Needed: the plate that closes a joint's motor and carries its electronics. 1,500 a year; keep it light. Depths are from the housing's front face, angles from the leads' way, counterclockwise seen from behind.

- Housing: bore Ø88.1, rear face at 27.5, outside Ø96, eight M2 threads on Ø92 from 22.5°. Screw heads are Ø3.5 × 1.3.
- Rotor in front: to 25.7, with a Ø9 boss on the axis to 30.5. A Ø16.8 pinion round the boss, to 27.5, drives the counting wheel. The plate must keep its 1.2 mm pegs in the rotor.
- Counting wheel: Ø20, 26.2–27.5, centred 17.6 mm out at 135°. Its bearing, Ø12 × 2.5, lies at 27.5–30, and the gear mesh depends on its place.
- Circuit board: front face at 31, four M2 at 34 mm radius from 45°. A 0.5 mm strip, 28 × 5, supports it at X −2, Y −14.75, against a thermal pad's push. Its sockets' live pins, Ø1.5, reach forward to 29 at X −28, Y ±2.5, and at X 17.2, 20.7 and 24.2, Y −9.3. Their 0.6 mm anchor pins do so at X −38, Y ±5.5, and at X 14.2 and 27.2, Y 0.7.
- Cover: Ø84.92, seated at 30.5, four M2 at 39 mm radius, at 52.5°, 112.5°, 202.5° and 292.5°.
- Leads: a guard 20.5 wide passes at 0°, out to Ø93.

Rotor and board leave little depth, so the plate is a thin wheel of 6061-T6, turned on both sides and then milled. A spigot of Ø88.02 centres it in the housing. That fixes the distance from the rotor to the counting wheel's bearing, which is bonded in a Ø12.03 seat ahead of a Ø11 lip.

In the middle the plate is dished from the front to depth 28, which makes room for the wheel and the pinion and leaves a web of 2.5 mm. The web stands 0.5 mm behind the pinion, so the pegs can't leave their holes. The Ø10 hole clears the rotor's boss by 0.5 mm, so the plate lifts straight off. Windows leave only what carries something: four 5.5 mm spokes to the board's screws, ears for the cover's screws, an arm to the wheel's bearing and a web under the board's support strip. One window, 21 mm wide, lets the leads and their guard through. The sockets' pins stand in the windows too, 2 mm or more from the metal.

Eight notches in the rim, 6.2 wide and 2.2 deep, sink the screw heads below the rear face and leave 1.3 mm under them.

The part in CadQuery (millimetres):

```python
"""Rear plate."""

import math
import cadquery as cq

BODY_D = 96
BODY_Z = 31
EDGE = 0.3  # broken edges and lead-ins
SLIP = 0.08  # a pilot is this much under its bore
CLEAR = {2: 2.4, 2.5: 2.9, 3: 3.4}
WHEEL_BEARING = (8, 12, 2.5)  # MR128, ceramic: steel rings would short the magnet inside them
MODULE = 0.4
GLUE_LINE = 0.03
ROTOR_D = 87.5
HUB_BOSS_D = 9
SEAM_Z = 27.5
CAVITY_D = ROTOR_D + 0.6  # the housing's bore
SCALLOP_D = 93  # the housing's wall is thinned to this between the rear screws, and the leads run there
NOTCHES = 8
NOTCH_W = 6.2
NOTCH_DEPTH = 2.2
NOTCH_STEP = 360 / NOTCHES
REAR_PCD = 92
PLATE_FRONT_Z, PLATE_WEB_Z, PLATE_FLOOR_Z, PLATE_DISH_D = 26.3, 28, 30.5, 64
PAD_LAND, PLATE_BORE = (62, 72), HUB_BOSS_D + 1
PLATE_HUB_D, PLATE_WINDOW_D, PLATE_SPOKE_W, PLATE_CORNER, PLATE_EAR_D = 15.6, 83, 5.5, 2.2, 5.6
BOARD_SCREWS, BOARD_SCREW_R, BOARD_SCREW_ANGLE = 4, 34, 45
COVER_D = 85
COVER_SCREW_R = 39
COVER_SCREW_ANGLES = (52.5, 112.5, 202.5, 292.5)  # the first is out of step, so that the cover goes on one way only
LEAD_WAY_W = 21
PINION_TEETH = 40
WHEEL_TEETH = 48
WHEEL_R, WHEEL_ANGLE = MODULE * (PINION_TEETH + WHEEL_TEETH) / 2, 135
WHEEL_BEARING_Z, WHEEL_SEAT_D, WHEEL_LIP_D = 27.5, WHEEL_BEARING[1] + GLUE_LINE, 11
BRIDGE_X = (-17.5, -4, 9.5)
BRIDGE_Y = (-11, -18.5)
PAD_AT = (BRIDGE_X[1], sum(BRIDGE_Y) / 2)
SUPPORT_AT = (-2, PAD_AT[1])


def polar(r, angle):
    return r * math.cos(math.radians(angle)), r * math.sin(math.radians(angle))


def chamfered(outline):
    """The (radius, depth) corners of a turned outline, with its chamfers cut."""
    corners = [cq.Vector(p[0] / 2, p[1]) for p in outline]
    points = []
    for k, (p, corner) in enumerate(zip(outline, corners)):
        if len(p) == 2:
            points.append(corner)
        else:
            points += [corner + (corners[n % len(corners)] - corner).normalized() * p[2] for n in (k - 1, k + 1)]
    return [(p.x, p.y) for p in points]


PLATE_SPIGOT_D = CAVITY_D - SLIP
PLATE_OUTSIDE = [(PLATE_SPIGOT_D, PLATE_FRONT_Z, EDGE), (PLATE_SPIGOT_D, SEAM_Z), (BODY_D, SEAM_Z, 0.1), (BODY_D, BODY_Z, 0.2)]
PLATE_BACK = [(COVER_D, BODY_Z), (COVER_D, PLATE_FLOOR_Z), (PAD_LAND[1], PLATE_FLOOR_Z), (PAD_LAND[1], BODY_Z), (PAD_LAND[0], BODY_Z), (PAD_LAND[0], PLATE_FLOOR_Z), (PLATE_BORE, PLATE_FLOOR_Z)]
PLATE_DISH = [(PLATE_BORE, PLATE_WEB_Z), (PLATE_DISH_D, PLATE_WEB_Z), (PLATE_DISH_D, PLATE_FRONT_Z)]
WHEEL_AT = polar(WHEEL_R, WHEEL_ANGLE)
WHEEL_LIP_Z = WHEEL_BEARING_Z + WHEEL_BEARING[2]


def plate_windows():
    lead_way = (
        cq.Workplane("XY")
        .circle(SCALLOP_D / 2)
        .extrude(BODY_Z)
        .intersect(
            cq.Workplane("XY")
            .center(BOARD_SCREW_R + BODY_D / 2, 0)
            .rect(BODY_D, LEAD_WAY_W)
            .extrude(BODY_Z)
        )
    )
    hub = (
        cq.Workplane("XY")
        .center(*polar(WHEEL_R / 2, WHEEL_ANGLE))
        .slot2D(WHEEL_R + PLATE_HUB_D, PLATE_HUB_D, WHEEL_ANGLE)
        .extrude(BODY_Z)
    )
    windows = cq.Workplane("XY").circle(PLATE_WINDOW_D / 2).extrude(BODY_Z).union(lead_way).cut(hub)
    for angle in (BOARD_SCREW_ANGLE, BOARD_SCREW_ANGLE + 90):
        spoke = cq.Workplane("XY").rect(2 * BODY_D, PLATE_SPOKE_W).extrude(BODY_Z)
        windows = windows.cut(spoke.rotate((0, 0, 0), (0, 0, 1), angle))
    for angle in COVER_SCREW_ANGLES:
        ear = (
            cq.Workplane("XY")
            .center(*polar(COVER_SCREW_R + PLATE_EAR_D, angle))
            .slot2D(3 * PLATE_EAR_D, PLATE_EAR_D, angle)
            .extrude(BODY_Z)
        )
        windows = windows.cut(ear)
    web = SUPPORT_AT[1] - PLATE_SPOKE_W / 2  # between two spokes, under the transistors
    windows = windows.cut(
        cq.Workplane("XY").polyline([(0, 0), (web, web), (-web, web)]).close().extrude(BODY_Z)
    )
    outlines = rounded(windows.faces(">Z").wires().vals(), PLATE_CORNER)
    return cq.Workplane("XY").add(outlines).toPending().extrude(-BODY_Z)


def rounded(pockets, r):
    """Pockets with the corners that a cutter of radius r leaves."""
    return [reached for wire in pockets for path in wire.offset2D(-r) for reached in path.offset2D(r)]


back = cq.Workplane("XY", origin=(0, 0, BODY_Z))
floor = cq.Workplane("XY", origin=(0, 0, PLATE_FLOOR_Z))
wheel_seat = cq.Workplane(cq.Plane(origin=(*WHEEL_AT, PLATE_WEB_Z), xDir=(1, 0, 0), normal=(0, 0, -1)))

notches = (
    cq.Workplane("XY", origin=(0, 0, BODY_Z))
    .polarArray(REAR_PCD / 2 + NOTCH_W, NOTCH_STEP / 2, 360, NOTCHES)
    .slot2D(3 * NOTCH_W, NOTCH_W)
    .extrude(-NOTCH_DEPTH)
)
rear_screws = (
    cq.Workplane("XY", origin=(0, 0, SEAM_Z))
    .polarArray(REAR_PCD / 2, NOTCH_STEP / 2, 360, NOTCHES)
    .circle(CLEAR[2] / 2)
    .extrude(BODY_Z)
)

plate = (
    cq.Workplane("XZ")
    .polyline(chamfered(PLATE_OUTSIDE + PLATE_BACK + PLATE_DISH))
    .close()
    .revolve(360, (0, 0, 0), (0, 1, 0))
    .cut(plate_windows())
    .cut(notches)
    .cut(rear_screws)
)
plate = (
    plate.copyWorkplane(back)
    .polarArray(BOARD_SCREW_R, BOARD_SCREW_ANGLE, 360, BOARD_SCREWS)
    .cskHole(2, 2.2, 90)
)
plate = (
    plate.copyWorkplane(floor)
    .pushPoints([polar(COVER_SCREW_R, angle) for angle in COVER_SCREW_ANGLES])
    .cskHole(2, 2.2, 90)
)
plate = plate.copyWorkplane(wheel_seat).cskHole(
    WHEEL_SEAT_D, WHEEL_SEAT_D + 2 * EDGE, 90, depth=WHEEL_LIP_Z - PLATE_WEB_Z
)
plate = plate.copyWorkplane(wheel_seat).hole(WHEEL_LIP_D)

result = plate
```
